Four C13 outlets share one nylon body. Its rear is open and needs closing for good.

- Datum: centre of the body's rear face, x along the body. There the body is 97.1 x 33.1 mm.
- Two empty troughs, 94.5 x 3.8 and 7.5 deep, open to the rear at y ±13.15.
- Three brass rails lie between them, level with the rear face. Their tabs, 6.3 x 0.8, stand 10 mm out at (-43.95, -7.9), (39.95, -7.9), (-43.95, 6.1), (39.95, 6.1), (-39.95, -0.9) and (43.95, -0.9).
- Push-on receptacles need 8 mm of each tab.
- Pushing in a plug presses a rail backward with up to 50 N.
- The rails carry 230 V, 16 A: flame-retardant, and not to be opened by the user.
- 16,000 a year.

The tabs stand out 10 mm and the receptacles take 8, so the plate may be 2 mm thick at most. I make it 1.5 mm and keep 0.5 mm spare. It is moulded in the same flame-retardant PA6 as the body, so that the two can be welded ultrasonically. There are no screws to undo.

The empty troughs give the weld a place away from the brass. A tongue 92.9 mm long, 1.2 thick and 2 high enters each one along its outer wall. As moulded, it overlaps that wall by 0.3 mm; under the horn it melts its way in and makes a shear joint. Between their lead-ins and root fillets the two joints offer about 300 mm2, so 50 N loads them with 0.17 MPa.

Six slots of 6.5 x 1.0 mm pass the tabs with 0.1 mm a side. The plate measures 97.1 x 33.1 mm, level with the body's rear edge all round.

The part in build123d (millimetres):

```python
"""C13 back, drawn as welded. For the mould, set welded = False: each tongue then stands 0.3 further out and overlaps its trough's wall.

The origin lies 23 mm in front of the centre of the body's rear face; z points to the outlets' front, so the plate's inner face is at z = -23."""

import math
from build123d import *

TAB = (6.3, 0.8)
DRAFT, COVE = 0.5, 0.4  # degrees; radius of inside corners
GANG_PITCH = 24
OUTLET_WALL = 1.5
OUTLET_CORNER = 2.3
GANG_WELLS = [(k - 1.5) * GANG_PITCH for k in range(4)]
C13_WELL = (22.5, 30.5)
C13_BLADES = [(-2, -7), (-2, 7), (2, 0)]
GANG = (4 * GANG_PITCH + OUTLET_WALL, C13_WELL[1] + 2 * OUTLET_WALL)
OUTLET_BACK = -23
C13_CORING, C13_CORINGS = (GANG[0] - 2 * OUTLET_WALL, 3.8), [(0, way * 13.15) for way in (-1, 1)]
TONGUE, TONGUE_COVE, TONGUE_BITE = (1.2, 2), 0.3, 0.3  # width and height, on the outlets' backs; the interference of their shear joint
C13_JAW, C19_JAW = (4, 1, -5.2), (7.5, 0.7, -7)  # the jaws of the rails, and of another outlet's contacts (C19), which this part doesn't use: width, gap at rest and where they touch; they press a plug's blade with 10 N and 13.5 N
C13_TAB_Y, C19_TAB_Y = (-(gap + TAB[1]) / 2 for _, gap, _ in (C13_JAW, C19_JAW))  # the tabs lie in line with the straight jaw
CUT = Mode.SUBTRACT


def both(half, middle=0):
    return middle - half, middle + half


def pull(sketch, span, plane=Plane.XY, taper=0, mode=Mode.ADD):
    """Extrudes a sketch between two values of the axis square to its plane; with taper, its walls lean in by that draft."""
    normal = Vector(*(abs(v) for v in plane.z_dir))
    start = Plane(normal * span[0], z_dir=normal * (span[1] - span[0]))
    prism = extrude(Pos(start.origin) * plane.location * sketch, abs(span[1] - span[0]), dir=start.z_dir, mode=Mode.PRIVATE if taper else mode)
    if taper:
        add([solid.draft(solid.faces().filter_by(start, reverse=True), start, taper) for solid in prism.solids()], mode=mode)


def cove(builder, *heights, radius=COVE):
    """Rounds the inside corners where walls stand on the floors at these heights."""
    for z in heights:
        floors = builder.faces().filter_by(Plane.XY).filter_by_position(Axis.Z, *both(0.01, z))
        up = floors[0].normal_at().Z
        wall_edges = set(builder.faces().filter_by(lambda face: (face.center().Z - z) * up > 0.01).edges())
        fillet([edge for edge in floors.edges() if edge in wall_edges], radius)


def pads(size, at=((0, 0),), radius=0):
    """Rectangles of one size, with round corners if a radius is given."""
    with BuildSketch(mode=Mode.PRIVATE) as sketch:
        with Locations(*at):
            RectangleRounded(size[0], size[1], radius) if radius else Rectangle(size[0], size[1])
    return sketch.sketch


def spread(pattern, places):
    """The points of a pattern at each of several places."""
    return [(x + u, y + v) for x, y in places for u, v in pattern]


def grown(size, by):
    return size[0] + by, size[1] + by


C13_TAB, C19_TAB = (wide / 2 + TAB[1] + TAB[0] / 2 for wide, _, _ in (C13_JAW, C19_JAW))  # a tab's middle from the last jaw's
RAIL_TABS = both(GANG_WELLS[-1] + C13_TAB)
welded = True
body = GANG
tabs = spread([(x, C13_TAB_Y) for x in RAIL_TABS], C13_BLADES)
hollow = C13_CORING
hollows = C13_CORINGS
welded = welded

z = (OUTLET_BACK - OUTLET_WALL, OUTLET_BACK)
tongues = [(x, y + math.copysign((hollow[1] - TONGUE[0]) / 2 + (0 if welded else TONGUE_BITE), y)) for x, y in hollows]
with BuildPart() as back:
    pull(pads(grown(body, -0.4), radius=OUTLET_CORNER - 0.2), z)
    pull(pads((hollow[0] - 4 * COVE, TONGUE[0]), tongues, COVE), (OUTLET_BACK, OUTLET_BACK + TONGUE[1]), taper=DRAFT)
    chamfer(back.edges().group_by(Axis.Z)[-1], TONGUE_BITE / 2)
    cove(back, OUTLET_BACK, radius=TONGUE_COVE)
    pull(pads(grown(TAB, 0.2), tabs, TONGUE_COVE), z, mode=CUT)

result = back.part
```
